Moving 100 mm in and out with every block, this piece carries the lifting unit of a pick-and-place head. Five heads per machine, 60 pieces a year.

Datum: x = 0 on the tool's axis, x outward, z up.

- Back face: a ball rail 15 wide and 160 long travels with it. M3 at x = -22, 18, 58 and 98, z = -34.
- Front face: a vertical rail 12 wide and 110 long. M3 at x = 0, z = -30.5, -5.5, 19.5 and 44.5.
- Top, z = 90: the lift cylinder's mount, two M5 at x = ±12. The cylinder pushes with 245 N, 31 mm in front of the back face.
- Inner end, x = -45: a lug for the 100 N reach cylinder. Outer end, x = 125: a stop block. Each has two M5 at z = -43 and -25.
- Keep it light; it stops on shock absorbers.

Two rails at right angles on opposite faces call for a flat plate in the shape of an upside-down T. It is milled in one piece, so both rail seats are cut true to each other and no joint can slip.

The crossbar is 170 x 32 mm, just longer than the 160 mm rail, and has the M5 threads in its ends. The upright is 50 mm wide and rises to z = 90 for the lift mount. Metal is left only where something bolts on, and 6061 keeps the moving mass down.

The plate is 12 mm thick. That leaves 3.5 mm on each side of an M5 in its edge, and lets the M3 holes go right through for easy tapping. The lift pushes 25 mm in front of the plate's middle: 245 x 25 = 6.1 N m, or about 5 N/mm² in the upright. Radii of 8 mm ease the two inner corners where upright and bar meet. The slide is anodised.

The part in build123d (millimetres):

```python
"""Cross slide."""

from collections import namedtuple
from build123d import *

DOWN = (0, 0, -1)
PX = (1, 0, 0)
NX = (-1, 0, 0)
PY = (0, 1, 0)
NY = (0, -1, 0)


def grid(xs, ys, zs):
    """Every point of the given coordinates; each is one number or several."""
    xs, ys, zs = (v if isinstance(v, (tuple, list)) else (v,) for v in (xs, ys, zs))
    return [(x, y, z) for x in xs for y in ys for z in zs]


def pair(half, middle=0):
    return (middle - half, middle + half)


def moved(points, x=0, y=0, z=0):
    return [(a + x, b + y, c + z) for a, b, c in points]


REACH = 100
Guide = namedtuple("Guide", "size length rail_h pitch holes height width carriage screws")
GUIDE_12 = Guide(12, 110, 8, 25, 4, 13, 27, 45.4, (20, 20))  # MGN12H
GUIDE_15 = Guide(15, 160, 10, 40, 4, 16, 32, 58.8, (25, 25))  # MGN15H
REACH_Z = -34
BEAM_Y = -63
PLATE_T, CROSS_W, TAIL_X, TAIL_H, REACH_CAR_X = 12, 50, (-45, 125), 32, -12
CROSS_Y = BEAM_Y + GUIDE_15.height
REACH_Y = CROSS_Y + PLATE_T / 2
TAIL_SCREWS = grid(0, REACH_Y, pair(9, REACH_Z))
CROSS_Z = (-50, 90)
LIFT_RAIL_Z = 7
MOUNT_SCREWS = grid(pair(12), REACH_Y, 0)


def block(xs, ys, zs, mode=Mode.ADD):
    """A box between two x, two y and two z."""
    with Locations((sum(xs) / 2, sum(ys) / 2, sum(zs) / 2)):
        Box(abs(xs[1] - xs[0]), abs(ys[1] - ys[0]), abs(zs[1] - zs[0]), mode=mode)


def rounds(points, way, d, length, mode=Mode.ADD):
    """Cylinders that start at the points and run along the way."""
    with Locations(*[Location(Plane(p, z_dir=way)) for p in points]):
        Cylinder(d / 2, length, align=(Align.CENTER, Align.CENTER, Align.MIN), mode=mode)


def holes(points, way, d, depth):
    """Plain holes; a thread is drawn at its major diameter."""
    rounds(points, way, d, depth, Mode.SUBTRACT)


def rail_holes(g):
    return [(k - (g.holes - 1) / 2) * g.pitch for k in range(g.holes)]


REACH_RAIL = grid([REACH_CAR_X + REACH / 2 + s for s in rail_holes(GUIDE_15)], CROSS_Y, REACH_Z)
LIFT_RAIL = grid(0, CROSS_Y + PLATE_T, [LIFT_RAIL_Z + s for s in rail_holes(GUIDE_12)])


def reach_bar():
    """It carries the rail on its back."""
    block(TAIL_X, (CROSS_Y, CROSS_Y + PLATE_T), pair(TAIL_H / 2, REACH_Z))
    for x, way in zip(TAIL_X, (PX, NX)):
        holes(moved(TAIL_SCREWS, x), way, 5, 17)
    holes(REACH_RAIL, PY, 3, PLATE_T)


with BuildPart() as part:
    block(pair(CROSS_W / 2), (CROSS_Y, CROSS_Y + PLATE_T), CROSS_Z)
    reach_bar()
    fillet([part.edges().sort_by_distance((x, REACH_Y, REACH_Z + TAIL_H / 2))[0] for x in pair(CROSS_W / 2)], 8)
    holes(LIFT_RAIL, NY, 3, PLATE_T)
    holes(moved(MOUNT_SCREWS, z=CROSS_Z[1]), DOWN, 5, 15)

result = part.part
```
